- Seals the bolted cover of an oil-filled transformer tank for its whole life.
- Datum: centre of the tank's mouth, which is 1217.3 x 507.3. A flat flange runs 63.5 outward from it all round.
- 52 M10 bolts pass through flange and cover: 19 along each long side at y = ±292, evenly from x = -648 to 648, and 7 more at each end at x = ±648, 73 apart.
- Steel stops on the flange hold the cover exactly 4.8 above it. Their inner faces are at x = ±662 and y = ±307.
- Mineral oil at up to 100 °C; pressure from -0.34 to 0.35 bar; frost to -25 °C outside.
- 200 a year.

With the cover held at 4.8, a sheet 6 thick is squeezed by 20%, enough to seal without crushing. Nitrile rubber stands hot mineral oil.

I lay the band astride the bolts, from 20 to 51 outside the mouth. The bolts then press through its middle and do not bend the flange over an inner edge. At least 12 of rubber remains between each hole and the oil side. Outside, the band ends 2.6 short of the stops; inside, it has 20 of free flange to spread into.

The holes are 12, clear of the M10 bolts. The corners are rounded, 8 outside and 4 inside.

It is one frame, 1319 x 609, because every joint in a pieced gasket is a possible leak. A cutting die that large would not pay for 200 a year, so it is cut from sheet by water jet. A laser would char nitrile this thick, leave soot on the edge that meets the oil, and give off poisonous fumes, hydrogen cyanide among them.

The model, in CadQuery:

```python
"""Cover gasket."""

import cadquery as cq

TANK_L, TANK_W = 1230, 520
FRAME_T = 6.35
MOUTH_L, MOUTH_W = TANK_L - 2 * FRAME_T, TANK_W - 2 * FRAME_T
BOLT_X, BOLT_Y, BOLT_HOLE = 648, 292, 12
BOLT_XS = [BOLT_X * i / 9 for i in range(-9, 10)]
BOLT_YS = [BOLT_Y * i / 4 for i in range(-3, 4)]
GASKET_T, GASKET_IN, GASKET_OUT = 6, 20, 51  # from the mouth: narrow and astride the bolts, so that the flange stays flat
COVER_BOLTS = [(x, y) for y in (-BOLT_Y, BOLT_Y) for x in BOLT_XS] + [(x, y) for x in (-BOLT_X, BOLT_X) for y in BOLT_YS]

opening = (
    cq.Workplane("XY")
    .rect(MOUTH_L + 2 * GASKET_IN, MOUTH_W + 2 * GASKET_IN)
    .extrude(GASKET_T)
    .edges("|Z")
    .fillet(4)
)

gasket = (
    cq.Workplane("XY")
    .rect(MOUTH_L + 2 * GASKET_OUT, MOUTH_W + 2 * GASKET_OUT)
    .extrude(GASKET_T)
    .edges("|Z")
    .fillet(8)
    .cut(opening)
    .faces(">Z")
    .workplane(origin=(0, 0, 0))
    .pushPoints(COVER_BOLTS)
    .hole(BOLT_HOLE)
)

result = gasket
```
